- Guides and springs the small gate that keeps a drone's sensor module from sliding out forward.
- Datum: top of the carrier plate, centre line, at the gate's rear face; y aft, z up.
- The gate is a flat slider 2.9 thick that rises 4.2 by finger or by the module's push. Two shoulder screws with M2 threads hold it, at x = ±13, z = 5.
- A ledge on the gate, 5 wide and 1.7 thick, reaches 4.6 aft along the plate. A coil spring 4.6 across, 13.3 long when free, stands on it and must press it down with roughly 4 to 9 N.
- M3 screws pass down through the plate at x = ±19.5, y = 5, into the part beneath.
- Room: the belly is 19.5 above the plate, which itself can rise 3. Brackets stand at x = ±25.5.
- Load: the 1.1 kg module held nose down, 11 N. 400 a year.

The spring needs a roof over it, the gate a flat face, and both must stay square to the plate. One block does all three: 46 x 10 x 13, milled from 6061 and anodised.

A pocket in its front, 5.6 wide, clears the gate's ledge by 0.3 a side. It is 11.5 high. With the ledge down the spring is 9.8 long, and with the gate raised 5.6, still short of closing up. The roof over it is 1.5 thick.

The front face carries the gate. Two M2 threads, 5 deep, hold its shoulder screws, which let it slide but not tip forward under the module's 11 N.

The M3 screws run through the full height in 3.4 mm holes, so they clamp block, plate and the part below in one go. With their heads and the plate's 3 mm of rise, the stack stays nearly 2 below the belly.

The model, in CadQuery:

```python
"""Gate block. The brief's datum lies at x = 0, y = -62, z = -34 here; y runs aft and z up, as there."""

import cadquery as cq

BELLY = -14.5
SPACER_L = 8
MOUNT_T = 1.5
DAMPER_H = 10
OUTRIGGER_V = BELLY - SPACER_L
PLATE_V = OUTRIGGER_V - MOUNT_T - DAMPER_H
RECEIVER_X = 23
RECEIVER_U = (-62, -2)
RECEIVER_SCREW_X = 19.5
BLOCK_SCREW_U = -57
GATE_TOP = -21
GATE_PIN = (13, -29)
GATE_BLOCK_L = 10
GATE_SPRING_TOP = -22.5
THREAD_PITCH, M2_DEPTH = {2: 0.4, 2.5: 0.45, 3: 0.5}, 5
CLEAR = {2: 2.4, 2.2: 2.4, 2.5: 2.9, 3: 3.4}


def both_sides(points):
    return [(side * x, y) for side in (-1, 1) for x, y in points]


def tap(body, places, d, depth):
    """Blind threads, over a tapping hole that is two pitches deeper."""
    return (
        body.pushPoints(places)
        .hole(d, depth)
        .pushPoints(places)
        .hole(d - THREAD_PITCH[d], depth + 2 * THREAD_PITCH[d])
    )


GATE_BLOCK_SCREWS = both_sides([(RECEIVER_SCREW_X, BLOCK_SCREW_U)])

u0 = RECEIVER_U[0]
spring_pocket = (
    cq.Workplane("XY", origin=(0, u0 - 3, PLATE_V))
    .box(2 * 2.8, 3 + 6.2, GATE_SPRING_TOP - PLATE_V, centered=(True, False, False))
    .edges("|Z")
    .fillet(2.1)
)
holder = (
    cq.Workplane("XY", origin=(0, u0, PLATE_V))
    .box(2 * RECEIVER_X, GATE_BLOCK_L, GATE_TOP - PLATE_V, centered=(True, False, False))
    .edges("|Z")
    .fillet(2)
    .cut(spring_pocket)
    .copyWorkplane(cq.Workplane("XY", origin=(0, 0, GATE_TOP)))
    .pushPoints(GATE_BLOCK_SCREWS)
    .hole(CLEAR[3])
    .copyWorkplane(cq.Workplane("XZ", origin=(0, u0, 0)))
)
holder = tap(holder, both_sides([GATE_PIN]), 2, M2_DEPTH)

result = holder
```
